- An overload relay trips when heated strips push a release lever. Warm cabinet air also bends those strips, by 0.025 mm a kelvin. This part sits between them and the lever and must yield by nearly the same amount, so that the setting holds from -15 to +55 °C.
- Datum: the release lever's hinge axis.
- The part is joined to the lever's left face, 2.05 mm right of the axis. The flat there is 4.6 mm wide between two bends, from 2.1 mm below the axis to 3 mm above.
- A hinge journal of 2.3 mm diameter lies on the axis.
- A round nose, 27.9 to 30.2 mm below the axis, pushes to the right with up to 1.7 N. Below it lies a wider body.
- Beside the part there is 4.1 mm to the front and 4.2 mm to the rear of its middle.
- 200,000 pieces a year.

What is wanted is a spring arm that moves with room temperature by itself. A blank of bimetal does that with no further piece. It carries no current, so it follows the air around it, and its high-expansion side faces the nose so that it bends away as it warms.

**Thickness.** The strip ends 28.7 mm below the axis, so its free length is 28.7 - 2.1 = 26.6 mm. At 0.6 mm thick the tip moves 19.5e-6 × 26.6²/0.6 = 0.023 mm a kelvin, against 0.025 wanted. Over 35 K the difference is 0.07 mm. The push of 1.7 N gives 1.7 × 26.6/(4.5 × 0.6²/6) = 167 MPa at the lever's edge, where bimetal takes about 200. At 0.5 mm it would be 240 MPa.

**Outline.** The top is 4.5 mm wide, to lie flat between the lever's bends. Just below the lever the strip widens to 7.5 mm for stiffness, then tapers to 4.5 mm at the tip, where the bending moment fades.

It is stamped and tumbled, so no burr catches on the nose, and only then aged, since both leave stresses that would shift the setting as they relax.

The model, in build123d:

```python
"""Compensator. Unheated; it bends with the room's warmth as the main strips do"""

from build123d import *

PLAY = 0.2
LEVER_WEB = 2.05
EAR_R = 2.1
COMPENSATOR_T, COMPENSATOR_W, COMPENSATOR_Z = 0.6, (4.5, 7.5), (-28.7, 3)


def prism(axis, span, corners, radius=0, mode=Mode.ADD):
    """An outline in the two other coordinates, extruded over a span of the axis."""
    plane, way = {"x": (Plane.YZ, Axis.X), "y": (Plane.XZ, Axis.Y), "z": (Plane.XY, Axis.Z)}[axis]
    with BuildSketch(Plane(way.direction * min(span), plane.x_dir, plane.z_dir)) as outline:
        Polygon(*corners, align=None)
        if radius:
            fillet(outline.vertices(), radius)
    extrude(outline.sketch, max(span) - min(span), dir=way.direction, mode=mode)


(narrow, wide), (tip, top), shoulder = COMPENSATOR_W, COMPENSATOR_Z, -EAR_R - PLAY
edge = [(narrow / 2, tip), (wide / 2, tip / 2), (wide / 2, shoulder), (narrow / 2, shoulder), (narrow / 2, top)]
with BuildPart() as strip:
    prism("x", (LEVER_WEB - COMPENSATOR_T, LEVER_WEB), edge + [(-y, z) for y, z in reversed(edge)], 0.5)

result = strip.part
```
